- Two-armed lever, fixed to a 20 mm rocking shaft, in a spring-driven switch. It swings 10° to each side of dead centre.
- Datum: the shaft's axis. A slider's 8 mm pin runs on a straight line 235 mm in front of it, 41.4 mm to each side of a point 60.6 mm to the left.
- The main spring acts on an 8 mm pin, 130 mm to the left at dead centre, with up to 1,070 N.
- The spring arm's end stops against two fixed flanges, whose faces are 35.6 mm to each side of the dead-centre line. The slider then runs on by up to 4 mm, and the lever has to brake it.
- With a contact stuck, the slider pushes with 378 N.
- The lever must pass between 6 and 17 mm above the box's floor.
- 400 a year.

The slider's pin moves straight while the lever swings, so the long arm ends in a slot. The pin needs 21 mm of it; the slot gives 25 mm between end centres and is 8.3 mm wide. It stands square to the slider's travel at dead centre, so its slant stays within about 10°.

The short arm carries the spring's pin. Its end has a 13 mm radius, which meets the stops at exactly 10°.

With a contact stuck, the long arm near the hub sees 378 × 216 / 1,233 = 66 MPa. Braking is harder on it: the short arm has stopped, and the slider bends the lever by an estimated 2.5 mm, still to be tested. For that I take S355 over S235. The braking moment passes from one arm to the other through the corner between them, so that corner has a 30 mm blend.

Both arms taper outward from 40 mm, as the bending does. The outline is flat, so 5 mm plate is laser cut without tooling.

The part in CadQuery (millimetres):

```python
"""Bail lever. At dead centre, where the slot for the slider's pin stands square to its travel; the short arm takes the main spring."""

from math import cos, radians, sin, tan
import cadquery as cq

NX = cq.Vector(-1, 0, 0)
PIN = 8
PIN_HOLE = 8.3
LEVER_PIN = cq.Vector(170, 115)
BAIL = cq.Vector(272, 350)
SWING = 10
SHAFT_D = 20
LEVER_T = 5
LEVER_BLEND = 30
TRAVEL = 2 * (BAIL.y - LEVER_PIN.y) * tan(radians(SWING))
CRANK = 130
CRANK_R = 13


def turn(v, angle):
    a = radians(angle)
    return cq.Vector(v.x * cos(a) - v.y * sin(a), v.x * sin(a) + v.y * cos(a))


def slot(a, b, width=PIN_HOLE):
    middle = (a + b) * 0.5
    return (
        cq.Workplane("XY")
        .center(middle.x, middle.y)
        .slot2D((b - a).Length + width, width, 90)
        .extrude(LEVER_T)
    )


far = turn(LEVER_PIN - BAIL, SWING) - cq.Vector(0, 2.5)
near = turn(LEVER_PIN + cq.Vector(TRAVEL, 0) - BAIL, -SWING) + cq.Vector(0, 1.5)

lever = cq.Workplane("XY").circle(20).extrude(LEVER_T)
for tip, r in ((near, 11), (cq.Vector(-CRANK, 0), CRANK_R)):
    side = turn(tip.normalized(), 90)
    corners = [side * -20, tip - side * r, tip + side * r, side * 20]
    arm = cq.Workplane("XY").polyline([(c.x, c.y) for c in corners]).close().extrude(LEVER_T)
    lever = lever.union(arm)

corner = (near.normalized() + NX) * 20
lever = (
    lever.edges("|Z")
    .edges(cq.selectors.NearestToPointSelector((corner.x, corner.y, LEVER_T / 2)))
    .fillet(LEVER_BLEND)  # between the arms
)

result = (
    lever
    .union(cq.Workplane("XY").center(-CRANK, 0).circle(CRANK_R).extrude(LEVER_T))
    .union(slot(near, far, 22))
    .cut(slot(near, far))
    .cut(cq.Workplane("XY").circle(SHAFT_D / 2 + 0.1).extrude(LEVER_T))
    .cut(cq.Workplane("XY").center(-CRANK, 0).circle((PIN + 0.1) / 2).extrude(LEVER_T))
)
```
